An electric screwdriver on a robot's head needs a cover round its servo motor and gearbox, which also holds the end cap with the cable connector. The geared motor stands on a 58 mm square flange; it is 40 mm square and 106 mm long, and the connector reaches 3 mm below the cap and needs about 10 mm above the motor for its lead. Flange and cap each bring four M3 screws on a 48 mm square, entering by 10 and 8.5 mm. The motor's torque goes into the flange, so the cover sees only the pull of the cable and some heat from a 100 W motor; 200 are needed a year.

A tube 119 mm long would be slow to mill from solid, and 200 a year need only some 24 m of profile. An aluminium extrusion sawn to length therefore suits it, with nothing to machine but the screw holes. It is anodised blue.

The section is 58 mm square outside, to match the flange, with 3 mm corners and 2.5 mm walls. Each corner has a boss 8 mm square, extruded in, with a 2.5 mm hole drilled 15 mm deep into each end and tapped M3 for 12 mm. So the screws need no nuts. The bosses are solid in the section, because a closed hole that small can't be extruded: the die's pin for it would bend or break. The bosses reach in to 20 mm from the axis, just where the motor's corners are, and are rounded by 2 mm to pass them.

The length is the motor's 106 mm, 10 mm for the lead and 3 mm for the connector. Aluminium also spreads the motor's heat.

The model, in CadQuery:

```python
"""Driver case."""

import cadquery as cq


def pair(apart, middle=0):
    return (middle - apart / 2, middle + apart / 2)


def grid(firsts, seconds):
    return [(a, b) for a in firsts for b in seconds]


PITCH = {3: 0.5, 4: 0.7, 5: 0.8, 6: 1.0, 8: 1.25}
DRIVER_SIDE, DRIVER_R, DRIVER_WALL = 58, 3, 2.5
DRIVER_CASE_L = 119
CASE_PORTS, CASE_BOSS, CASE_THREAD, CASE_CORE = grid(pair(48), pair(48)), 4, 12, 15


def case_extrusion():
    """An extrusion with a solid boss in each corner, to be drilled for a screw at both ends."""
    inside = DRIVER_SIDE - 2 * DRIVER_WALL
    bosses = (
        cq.Workplane("XY")
        .pushPoints(CASE_PORTS)
        .rect(2 * CASE_BOSS, 2 * CASE_BOSS)
        .extrude(DRIVER_CASE_L)
        .edges("|Z")
        .fillet(2)
    )
    return (
        cq.Workplane("XY")
        .rect(DRIVER_SIDE, DRIVER_SIDE)
        .extrude(DRIVER_CASE_L)
        .edges("|Z")
        .fillet(DRIVER_R)
        .cut(cq.Workplane("XY").rect(inside, inside).extrude(DRIVER_CASE_L))
        .union(bosses)
    )


case = case_extrusion()
for end in (">Z", "<Z"):
    case = (
        case.faces(end)
        .workplane(origin=(0, 0, 0))
        .pushPoints(CASE_PORTS)
        .hole(3 - PITCH[3], CASE_CORE)
        .faces(end)
        .workplane(origin=(0, 0, 0))
        .pushPoints(CASE_PORTS)
        .hole(3, CASE_THREAD)
    )

result = case
```
